On the crown of a pool-cleaning robot, a soft button covers the power switch. A ring round it holds the button's cover down and keeps it from being pressed by accident. Heights are from the floor of the shell's well.

- Well: 52.8 mm across at its floor, wider above. A 31 mm hole in the floor lets the switch's neck through.
- Two 2.9 x 9.5 mm tapping screws come up through the 2.5 mm floor, 20 mm to each side of the centre.
- Button cover: a flange of 28.2 mm diameter with its top at 7.6 mm, to be squeezed by about 0.3 mm. The button itself is 19.4 mm across at the flange and 19.2 mm near its top, which is at 11.3 mm.
- The robot, 3.6 kg, may be laid upside down on its crown without starting.
- Sun, chlorine; 30,000 a year.

Laid on its crown, the robot should rest on the ring and not on the button. The ring's top is therefore about 3 mm above the button, and falls in a cone toward it so that a finger still finds its way.

The inner edge leaves up to 0.3 mm round the button. Its foot ends 7.3 mm above the well's floor and squeezes the soft flange by 0.3 mm.

The ring is hollow from below, with a wall of about 2.5 mm, so the top doesn't sink and a two-plate mould parts at the foot. ASA keeps its colour in the sun. Two 5.8 mm bosses take the screws, which reach 7 mm into them, and no screw shows from above.

The outside is 51.6 mm at most, which leaves 0.6 mm all round in the well. It carries 22 upright ribs. On one of them, down in the well, is a small flat for the gate, where its mark is hidden.

CAD program (FreeCAD, mm):

```python
"""Switch ring, screwed to the shell from inside. Z counts from the ground under the robot's wheels: the well's floor lies at RING_Z, 210.7."""

import math
import FreeCAD as App
import Part
from FreeCAD import Vector

DRAFT = 0.6  # degrees, where a shape isn't given its own
COVE = 1.25
SMALL_SCREW = 2.9
SMALL_PILOT = 2.3
RING_R, RING_Z, RING_TOP, RING_RIBS = 25.8, 210.7, 225.5, 22
BUTTON_R, BUTTON_TOP = 9.6, 221.7
DECK_Z = 216
RING_SCREW_Y = 20
ENDS = (0, 180)  # the two screw bosses lie half a turn apart


def lean(height, draft=DRAFT):
    return abs(height) * math.tan(math.radians(draft))


def outline(*points):
    """A closed face in the XZ plane through points (u, v), or (u, v, r) for a round corner."""
    corners = [Vector(p[0], 0, p[1]) for p in points]
    starts, ends, arcs = [], [], []
    for i, p in enumerate(points):
        corner = corners[i]
        if len(p) == 2:
            starts.append(corner)
            ends.append(corner)
            arcs.append(None)
            continue
        r = p[2]
        back = (corners[i - 1] - corner).normalize()
        ahead = (corners[(i + 1) % len(corners)] - corner).normalize()
        half = back.getAngle(ahead) / 2
        start = corner + back * (r / math.tan(half))
        end = corner + ahead * (r / math.tan(half))
        middle = corner + (back + ahead).normalize() * (r / math.sin(half) - r)
        starts.append(start)
        ends.append(end)
        arcs.append(Part.Arc(start, middle, end).toShape())
    edges = []
    for i, arc in enumerate(arcs):
        if arc:
            edges.append(arc)
        edges.append(Part.LineSegment(ends[i], starts[(i + 1) % len(starts)]).toShape())
    return Part.Face(Part.Wire(edges))


def turned(*points):
    """A half section (radius, z) revolved about Z."""
    return outline(*points).revolve(Vector(0, 0, 0), Vector(0, 0, 1), 360)


def rectangle(xs, y, z, inset=0):
    """A level rectangle from xs[0] to xs[1]; y is a half size about the middle."""
    x0, x1, y = xs[0] + inset, xs[1] - inset, y - inset
    return Part.makePolygon([Vector(x0, -y, z), Vector(x1, -y, z), Vector(x1, y, z), Vector(x0, y, z), Vector(x0, -y, z)])


def block(xs, y, z0, z1, draft=DRAFT):
    """A rectangle at z0, drawn to z1 and narrowing by the draft."""
    return Part.makeLoft([rectangle(xs, y, z0), rectangle(xs, y, z1, lean(z1 - z0, draft))], True, True)


def peg(x, y, d, z0, z1, draft=DRAFT):
    """A round boss or core pin of diameter d at z0, drawn up to z1 and narrowing by the draft."""
    return Part.makeCone(d / 2, d / 2 - lean(z1 - z0, draft), z1 - z0, Vector(x, y, z0))


def both_ends(shape):
    return [shape.rotated(Vector(0, 0, 0), Vector(0, 0, 1), end) for end in ENDS]


def round_z(count, shape):
    return [shape.rotated(Vector(0, 0, 0), Vector(0, 0, 1), 360 * k / count) for k in range(count)]


bore, skirt_top = RING_R - 3.2, RING_TOP - 5.5
ring = turned((bore, RING_Z), (RING_R - 0.7, RING_Z), (RING_R - 0.9, skirt_top + 1, 2), (RING_R - 3.5, RING_TOP + 0.4, 3.5), (BUTTON_R + 0.3, BUTTON_TOP - 0.1), (BUTTON_R + 0.2, DECK_Z + 2),
              (BUTTON_R + 3, DECK_Z + 2), (BUTTON_R + 3.1, BUTTON_TOP - 1.6, COVE), (bore - 1.5, RING_TOP - 2.6, COVE), (bore - 0.2, skirt_top))
ring = ring.fuse(round_z(RING_RIBS, peg(RING_R - 1.3, 0, 2.4, RING_Z, skirt_top, 1.5))).removeSplitter()
ring = ring.fuse(block((RING_R - 2, RING_R - 0.05), 1.25, RING_Z, RING_Z + 2)).removeSplitter()  # a flat for the gate, down in the shell's well
ring = ring.fuse(both_ends(peg(0, RING_SCREW_Y, 2 * SMALL_SCREW, RING_Z, RING_TOP - 2.2, -1))).removeSplitter()  # screw bosses
ring = ring.cut(both_ends(peg(0, RING_SCREW_Y, SMALL_PILOT + 0.1, RING_Z, RING_TOP - 3.2)))

result = ring
Part.show(result)
```
